This sleeve guides a punch tool in a press turret. Heights are from the turret's face, angles from the turret's centre.

- Turret: bore 105 H7, 35 deep; six M6 cap screws on Ø118 at ±44°, ±111.5°, ±155.5°.
- Neighbours: planes 59 mm from the axis, converging at 20° toward 0°.
- Punch guide: Ø85.725, play 0.06 at most, 5 kN side load at its foot, 56 below the turret's face; its flange lands at 44.
- Four sprung pins: Ø14.85 collars, on Ø109 at ±30°, ±136°; feet travel from 22.5 down to a stop at 4. Their Ø9.3 springs stand at 2.
- Four M5 × 10 countersunk stop screws: on Ø105 at ±18°, ±124°, heads 0.2 below the top.
- Key: at 0°, height 35.5, 1 kN sideways. Its Ø8.025 shank, 14 long, has upright flats 6.52 apart; it is pressed in from the bore and must be removable.
- Oil mist, scale; 400 a year, no forming dies.

The guide wears the bore and the pins slide in their pockets, so the body is one piece of 42CrMo4, turned from heavy tube, milled, drilled and hardened. Bore, spigot and shoulder are ground afterwards.

A 31 mm spigot stays inside the turret and extends the guide to 75 mm. The bore is 85.75 H6, for 0.025 to 0.047 mm of play, with an oil relief between two lands. A groove at the spigot's root gives the wheel run-out and lets the shoulder lie flat.

The flange is 132 mm across, to enclose the counterbores, with flats at 58 mm to clear the neighbours. Pockets of 15 mm are 40 deep, which puts the pins' stop at 4; an 11 mm seat, 2 deeper, centres each spring. 

The key hole, 8 mm with flats 6.5 apart, is wire-cut for a press fit. An 8.5 mm hole opposite admits a drift to press the key in, and another behind it lets the key be driven out.

CAD program (build123d, mm):

```python
"""Body."""

from math import radians, tan
from build123d import *

GUIDE_D = 3.375 * IN
BORE_D = GUIDE_D + 0.025  # running play, even on a guide of full size
FLANGE_D, FLANGE_H = 132, 44
SPIGOT_D, SPIGOT_L = 105, 31  # centres the holder in the turret's station bore
LEAD_L, LEAD_DROP, NOSE_CHAMFER = 6, 0.3, 0.8  # starts the spigot in that bore
UNDERCUT_W, UNDERCUT_DEPTH, UNDERCUT_R = 1.5, 0.6, 0.5  # grinding relief in the spigot
UNDERCUT_D, UNDERCUT_RAMP = 109, 3  # and in the shoulder, where it runs out at the tool's lead angle
RELIEF_Z, RELIEF_L, RELIEF_DEPTH = -1, 15, 0.5  # oil room between the two guide lands
FLAT_AT, FLAT_ANGLES = 58, (80, -80)  # the flats clear the neighbouring stations
EDGE, BREAK = 0.5, 0.3  # lead-in chamfers, and broken edges
BOLT_CIRCLE, BOLT_ANGLES = 118, (44, 111.5, 155.5, -155.5, -111.5, -44)
BOLT_HOLE_D, CBORE_D, CBORE_DEPTH = 7, 11, 7.5  # for the press's ISO 4762 M6 screws
CBORE_R = 0.4  # against quench cracks, and still clear of the screw's head
LIFTER_CIRCLE, LIFTER_ANGLES = 109, (30, 136, -136, -30)
POCKET_D = 15
POCKET_DEPTH, FLOOR_R = 40, 0.75  # its floor is the lifter's lower stop
SEAT_D, SEAT_DEPTH = 11, 2  # centres the spring's foot
SCREW_CIRCLE, SCREW_ANGLES = 105, (18, 124, -124, -18)
SCREW_D = 5
SCREW_PITCH = 0.8
HEAD_CONE_D = 11.2
HEAD_SUNK = 0.2
SINK_D = HEAD_CONE_D + 2 * HEAD_SUNK
THREAD_DEPTH = 12
CORE_DEPTH = 15
KEY_Z, CROSS_HOLE_D = FLANGE_H - 8.5, 8.5  # a drift presses the key in through the hole opposite
CROSS_HOLE_DEPTH = 9  # the like hole behind the key, through which it is driven out
KEY_HOLE_D, KEY_HOLE_AF = 8, 6.5  # two flats hold the key parallel to the bore's axis


def on_circle(diameter, angles, z=0):
    return [Vector(diameter / 2, 0, z).rotate(Axis.Z, angle) for angle in angles]


ROOT_D = SPIGOT_D - 2 * UNDERCUT_DEPTH
UNDERCUT_SUNK = (UNDERCUT_D - ROOT_D) / 2 * tan(radians(UNDERCUT_RAMP))
FLOOR_Z = FLANGE_H - POCKET_DEPTH
BOLTS = on_circle(BOLT_CIRCLE, BOLT_ANGLES, FLANGE_H)
POCKETS = on_circle(LIFTER_CIRCLE, LIFTER_ANGLES, FLANGE_H)
SCREWS = on_circle(SCREW_CIRCLE, SCREW_ANGLES, FLANGE_H)
DOWN = (Align.CENTER, Align.CENTER, Align.MAX)


def rims(part, diameter, z):
    circles = part.edges().filter_by(GeomType.CIRCLE).filter_by_position(Axis.Z, z - 0.01, z + 0.01)
    return [edge for edge in circles if abs(2 * edge.radius - diameter) < 0.01]


bore, spigot, core = BORE_D / 2, SPIGOT_D / 2, (SCREW_D - SCREW_PITCH) / 2
with BuildPart() as body:
    with BuildSketch():  # flange
        Circle(FLANGE_D / 2)
        for angle in FLAT_ANGLES:
            with PolarLocations(FLAT_AT, 1, angle):
                Rectangle(FLANGE_D, FLANGE_D, align=(Align.MIN, Align.CENTER), mode=Mode.SUBTRACT)
    extrude(amount=FLANGE_H)
    chamfer(body.edges().filter_by(Plane.XY), BREAK)
    with BuildSketch(Plane.XZ):  # spigot
        Polygon((0, 0), (0, -SPIGOT_L), (spigot - LEAD_DROP - NOSE_CHAMFER, -SPIGOT_L),
                (spigot - LEAD_DROP, NOSE_CHAMFER - SPIGOT_L), (spigot, LEAD_L - SPIGOT_L), (spigot, -UNDERCUT_W),
                (ROOT_D / 2, UNDERCUT_DEPTH - UNDERCUT_W), (ROOT_D / 2, 0), align=None)
    revolve(axis=Axis.Z)
    with BuildSketch(Plane.XZ):  # undercut in the shoulder
        Polygon((ROOT_D / 2, 0), (UNDERCUT_D / 2, 0), (ROOT_D / 2, UNDERCUT_SUNK), align=None)
    revolve(axis=Axis.Z, mode=Mode.SUBTRACT)
    fillet(rims(body, ROOT_D, UNDERCUT_SUNK), UNDERCUT_R)
    Hole(bore)
    chamfer(rims(body, BORE_D, FLANGE_H) + rims(body, BORE_D, -SPIGOT_L), EDGE)
    with BuildSketch(Plane.XZ):  # relief in the bore
        with Locations((bore + RELIEF_DEPTH / 2, RELIEF_Z + RELIEF_L / 2)):
            Trapezoid(RELIEF_L, RELIEF_DEPTH, 45, rotation=-90)
    revolve(axis=Axis.Z, mode=Mode.SUBTRACT)
    with Locations(BOLTS):
        CounterBoreHole(BOLT_HOLE_D / 2, CBORE_D / 2, CBORE_DEPTH)
    fillet(rims(body, CBORE_D, FLANGE_H - CBORE_DEPTH), CBORE_R)
    with Locations(POCKETS):
        Hole(POCKET_D / 2, POCKET_DEPTH)
        Hole(SEAT_D / 2, POCKET_DEPTH + SEAT_DEPTH)
    fillet(rims(body, POCKET_D, FLOOR_Z) + rims(body, SEAT_D, FLOOR_Z - SEAT_DEPTH), FLOOR_R)
    chamfer(rims(body, POCKET_D, FLANGE_H), BREAK)
    with Locations(SCREWS):
        CounterSinkHole(SCREW_D / 2, SINK_D / 2, THREAD_DEPTH, 90)
        Hole(core, CORE_DEPTH)
        with Locations((0, 0, -CORE_DEPTH)):  # 118 degree drill point
            Cone(0, core, 0.6 * core, align=DOWN, mode=Mode.SUBTRACT)
    across = Plane(origin=(FLANGE_D / 2, 0, KEY_Z), x_dir=(0, 1, 0), z_dir=(1, 0, 0))
    with BuildSketch(across):  # key hole
        Circle(KEY_HOLE_D / 2)
        Rectangle(KEY_HOLE_AF, KEY_HOLE_D, mode=Mode.INTERSECT)
    extrude(amount=-FLANGE_D / 2, mode=Mode.SUBTRACT)
    with Locations(across):  # drift holes, behind the key and opposite it
        Hole(CROSS_HOLE_D / 2, CROSS_HOLE_DEPTH)
    with Locations(across.offset(-FLANGE_D / 2)):
        Cylinder(CROSS_HOLE_D / 2, FLANGE_D, align=DOWN, mode=Mode.SUBTRACT)

result = body.part
```
